- Under a hinged steel flap, this part holds a fibre or cable in its groove while the user closes the tool.
- Datum, mm: the flap's hinge pin; x across the fibre, z up, flap shut.
- Flap's flat underside: z 4.7, from x 0 to 8.6, 9.5 wide along the fibre.
- Top of the plastic holder: z 2.05.
- It must press on any one of three: 3.0 cable at x 4.05, top at z 3.45; 0.9 coated fibre at x 7.4, top at z 2.8; 0.25 coated fibre at x 7.4, top at z 2.1.
- Only a small magnet keeps the flap shut, so the part must yield easily.
- It must not mark the coating.
- 20,000 a year.

The space above the fibre ranges from 2.6 mm over the thinnest fibre to 1.25 mm over the cable. Solid rubber would hold the flap open on the cable, so the pad is soft foam, about 0.04 MPa at 25% squeeze. It is cut from 3 mm sheet and glued to the flap.

At 3 mm thick it is squeezed 0.35 mm on the bare holder, so even the 0.25 mm fibre is held. Over the cable it gives 1.75 mm, or 58%; whether the magnet holds against that is to be tested.

It is 5.4 mm across the fibre, enough to cover both groove positions, 3.35 mm apart, when it ends at the flat's front edge. Its 7.5 mm along the fibre stays inside the 9.5 mm flap. Corners have 0.5 mm radii.

The model, in FreeCAD:

```python
"""Flap pad. Origin: middle of its lower face, x across the fibre, z up; unsqueezed, that point is at x 5.9, z 1.7 from the hinge pin, midway along the flap's width."""

import FreeCAD as App
import Part
from FreeCAD import Vector

FLAP_PAD = (5.4, 7.5, 3, 0.5)  # soft, 0.04 MPa at 25%; squeezed 0.35 on the holder, so it yields to any of the three fibres


def block(length, width, height, r):
    box = Part.makeBox(length, width, height, Vector(-length / 2, -width / 2, 0))
    upright = [e for e in box.Edges if abs(e.tangentAt(e.FirstParameter).z) > 0.99]
    return box.makeFillet(r, upright)


result = block(*FLAP_PAD)
Part.show(result)
```
